- Joins a lead screw's nut to the carriage of a sliding arm. Datum: x = 0 at the block's middle, y = 0 on the guide rail's axis, z = 0 on top of the rail's carriages.
- The carriages reach to y = 17. The fixed bed lies at z = -28.
- A plate on the carriages fills z = 0 to 8 and ends at y = 30. It has two 4.5 mm holes at x = ±9, y = 23.5.
- The 8 mm screw runs along x at y = 43, z = -6. Its nut has a 10.2 mm barrel and a 22 mm flange with four holes for M3 on a 16 mm circle. The flange faces +x.
- A sensor looking up from y = 23.5, z = -27.5 must detect a 6 × 3 mm magnet.
- Thrust: 70 N, peaks of 120 N.
- Clean, dry space.
- 300 yearly.

The nut sits behind the plate and partly above its underside, so the block needs a step. Its front part hangs below the plate. Behind y = 30 it rises to z = 7 and so backs the whole 22 mm flange.

Its front face is at y = 18, 1 mm clear of the carriages, and its underside at z = -26, 2 mm above the bed. A 6.1 mm pocket there holds the magnet 1.5 mm from the sensor.

The bore is 10.5 mm for the 10.2 mm barrel. The nut can settle on the screw's true axis before its four M3 screws are tightened, and so does not bend the screw.

Two M4 threads, 9.5 mm deep, take screws through the plate. At 120 N the nut's offset of 19.5 mm puts 130 N on each, which is little for M4.

Sawn 6061 bar, 30 mm long, is milled to the step, the bore and the threads.

CAD program (CadQuery, mm):

```python
"""Nut block. Its middle lies at x = -52 here, not at 0 as in the brief; y and z are the brief's."""

import math
import cadquery as cq

MAGNET = (6, 3)
MAGNET_BORE = 6.1
BRACKET_Z = 875
BED_T = 8
BED_Z = BRACKET_Z + BED_T
RAIL_Y = 322
SCREW_Y = 365
SCREW_UP = 22
NUT_BORE = 10.5
CARRIAGE_Y = (-20, 30)
NUT_BLOCK_X, NUT_BLOCK_L, NUT_BLOCK_Y, NUT_BLOCK_Z, NUT_BOLT_X, NUT_BOLT_Y = -52, 30, (18, 56), (-26, 7), 9, 23.5
PITCH = {2: 0.4, 3: 0.5, 4: 0.7, 5: 0.8, 6: 1, 8: 1.25}
ARM_DRIVE_NP = 16  # circle of the nut's four screw holes
TRACK_H = 28  # height from the rail's underside to the carriage's top
CARRIAGE_Z = BED_Z + TRACK_H
SCREW_Z = BED_Z + SCREW_UP
NUT_AXIS = (SCREW_Y - RAIL_Y, SCREW_Z - CARRIAGE_Z)  # y and z on the carriage


def polar(radius, angle):
    return radius * math.cos(math.radians(angle)), radius * math.sin(math.radians(angle))


def holes(body, seat, points, d, depth):
    """Holes that go down from each point of the seat."""
    return body.copyWorkplane(seat).pushPoints(points).hole(d, depth)


def tapped(body, seat, points, d, depth):
    """Blind threads, with their tap drill 2.5 pitches deeper."""
    pitch = PITCH[d]
    body = holes(body, seat, points, d, depth)
    return holes(body, seat, points, round(d - pitch, 1), depth + 2.5 * pitch)


NUT_BOLTS = [(NUT_BLOCK_X + i * NUT_BOLT_X, NUT_BOLT_Y) for i in (-1, 1)]
NUT_SCREWS = [polar(ARM_DRIVE_NP / 2, a) for a in (45, 135, 225, 315)]
NUT_SEAT = cq.Workplane("YZ", origin=(NUT_BLOCK_X + NUT_BLOCK_L / 2, *NUT_AXIS))

(front, rear), (bottom, top), edge = NUT_BLOCK_Y, NUT_BLOCK_Z, CARRIAGE_Y[1]
block = (
    cq.Workplane("YZ", origin=(NUT_BLOCK_X, 0, 0))
    .polyline([(front, 0), (front, bottom), (rear, bottom), (rear, top), (edge, top), (edge, 0)])
    .close()
    .extrude(NUT_BLOCK_L / 2, both=True)
)
block = holes(block, NUT_SEAT, [(0, 0)], NUT_BORE, NUT_BLOCK_L)
block = tapped(block, NUT_SEAT, NUT_SCREWS, 3, 7.5)
block = tapped(block, cq.Workplane("XY"), NUT_BOLTS, 4, 9.5)
block = (
    block.faces("<Z")
    .workplane(origin=(NUT_BLOCK_X, NUT_BOLT_Y, bottom))
    .hole(MAGNET_BORE, MAGNET[1])
)

result = block
```
